A walking robot's power board hangs above a hatch in its 2 mm aluminium belly plate, and needs a shield against whatever lies on the floor. Measured from the middle of four M3 tapped holes at (±34, ±28.5) mm, the hatch spans x ±29 and y -63 to +29, and the board spans x ±28 and y -34 to +28. Heads of M4 screws, 7.6 mm across, stand under the plate at (±37.5, -37) and (±37.5, +38). The supply plug enters the board's front edge, at y = -34, and fingers must reach it with the shield in place. A lamp on the board has to be seen from below. The shield carries no load beyond a knock from a block on the floor, indoors and dry; five are made a year.

The lamp decides the material: clear polycarbonate, which also takes a knock without cracking. A flat 1 mm sheet, routed because a laser browns and chars polycarbonate, is enough where nothing bears on it, and costs little of the clearance under the robot.

The outline is the hole pattern plus a 5 mm rim, 78 x 67 mm, with corners of 5 mm radius, which pass the front M4 heads by 0.4 mm. It laps the hatch by 10 mm at each side. Its front edge lies at y = -33.5, level with the board's, so the whole board is covered but for half a millimetre, and 29.5 mm of hatch stays open ahead of it for the plug and the fingers. Four 3.2 mm holes pass the M3 screws.

The model, in CadQuery:

```python
"""Belly cover. The middle of its four holes, the brief's datum, lies at x = 0, y = COVER_Y."""

import cadquery as cq

CLEAR = {2: 2.2, 2.5: 2.7, 3: 3.2, 4: 4.5}
COVER_Y, COVER_SCREWS, COVER_RIM, COVER_T = 42, (68, 57), 5, 1

cover = (
    cq.Workplane("XY", origin=(0, COVER_Y, 0))
    .rect(*[pitch + 2 * COVER_RIM for pitch in COVER_SCREWS])
    .extrude(COVER_T)
    .edges("|Z")
    .fillet(COVER_RIM)
    .cut(
        cq.Workplane("XY", origin=(0, COVER_Y, 0))
        .rarray(*COVER_SCREWS, 2, 2)
        .circle(CLEAR[3] / 2)
        .extrude(COVER_T)
    )
)

result = cover
```
